Wet soil sticks to a towed garden roller, and a bar close to its front must take it off over the full width. The roller is 310 mm in diameter and 420 mm wide. With its axis as datum, two tow arms run forward beside it, centred 228 mm left and right of the middle, with their undersides 11 mm below the axis. Each offers a vertical M6 bolt 177 mm ahead of the axis. The gap to the roller should be about 3 mm and adjustable, because the roller will not be perfectly round. A jammed clod can drag the middle of the bar up or down with about 105 N, which is all the robot can pull. It is exposed to mud and rain, and a single one is made each year.

The bar spans 456 mm between its bolts and must not give under 105 N. A flat strip of 40 x 3 mm would move 11 mm in the middle. With one edge bent down into an 18 mm lip, the same sheet bends about 0.4 mm, at roughly 59 MPa, counting the slight sideways bend of an uneven angle. A clod on the rear edge also twists it, so that edge moves about 0.9 mm in all, which hardly alters the gap. So the section is an angle in 3 mm S235, with the lip in front, away from the roller.

It lies flat under the arms. The rear edge reaches 19 mm behind the bolts, which leaves about 3.4 mm to the roller at that height. The bolt slots are 6.6 mm wide with 5 mm of travel, so the gap can be set 2.5 mm either way.

At 480 mm long it covers the roller with 30 mm to spare at each end, and ends just outside the arms.

Laser cutting, one bend with 3 mm inside radius and powder coat make it; a single piece needs no tooling of its own.

The part in build123d (millimetres):

```python
"""Scraper. It lies under the arms, z = 0 and below, with its bolts on the x axis."""

from build123d import *

X = Vector(1, 0, 0)
Z = Vector(0, 0, 1)
CLEAR = {3: 3.4, 4: 4.5, 5: 5.5, 6: 6.6}  # clearance holes of metric screws, by thread size
PROFILE = 20
HALF = PROFILE / 2
RAIL_TOP = 125
TOW_Z = RAIL_TOP + PROFILE + HALF
ARM_X = 175
CRANK = 53
DRUM_D = 2 * TOW_Z
DRUM_Y = 970
SCRAPER_Y, SCRAPER_L, SCRAPER_W, SCRAPER_LIP, SCRAPER_T, SCRAPER_BEND_R, SCRAPER_GAP = 793, 480, 40, 18, 3, 3, 3
SCRAPER_SLIDE = 5


def bent_leg(thick, radius, reach):
    """The section of a right-angle bend and its leg. The sheet comes down the y axis, x = 0 to thick; the leg runs to x = reach under y = 0."""
    with BuildSketch() as leg:
        with Locations((thick + radius, radius)):
            Circle(radius + thick)
            Circle(radius, mode=Mode.SUBTRACT)
            Rectangle(2 * (radius + thick), 2 * (radius + thick), align=Align.MAX, mode=Mode.INTERSECT)
        with Locations((thick + radius, 0)):
            Rectangle(reach - thick - radius, thick, align=(Align.MIN, Align.MAX))
    return leg.sketch


SCRAPER_EDGE = DRUM_Y - DRUM_D / 2 - SCRAPER_GAP - SCRAPER_Y

front = SCRAPER_EDGE - SCRAPER_W
with BuildPart() as scraper:
    with BuildSketch(Plane((0, front + SCRAPER_T, 0), x_dir=-Z, z_dir=X)):
        add(bent_leg(SCRAPER_T, SCRAPER_BEND_R, SCRAPER_LIP))
        with Locations((0, SCRAPER_BEND_R)):
            Rectangle(SCRAPER_T, SCRAPER_W - SCRAPER_T - SCRAPER_BEND_R, align=Align.MIN)
    extrude(amount=SCRAPER_L / 2, both=True)
    with BuildSketch():
        with GridLocations(2 * (ARM_X + CRANK), 0, 2, 1):
            SlotCenterToCenter(SCRAPER_SLIDE, CLEAR[6], rotation=90)
    extrude(amount=-SCRAPER_T, mode=Mode.SUBTRACT)

result = scraper.part
```
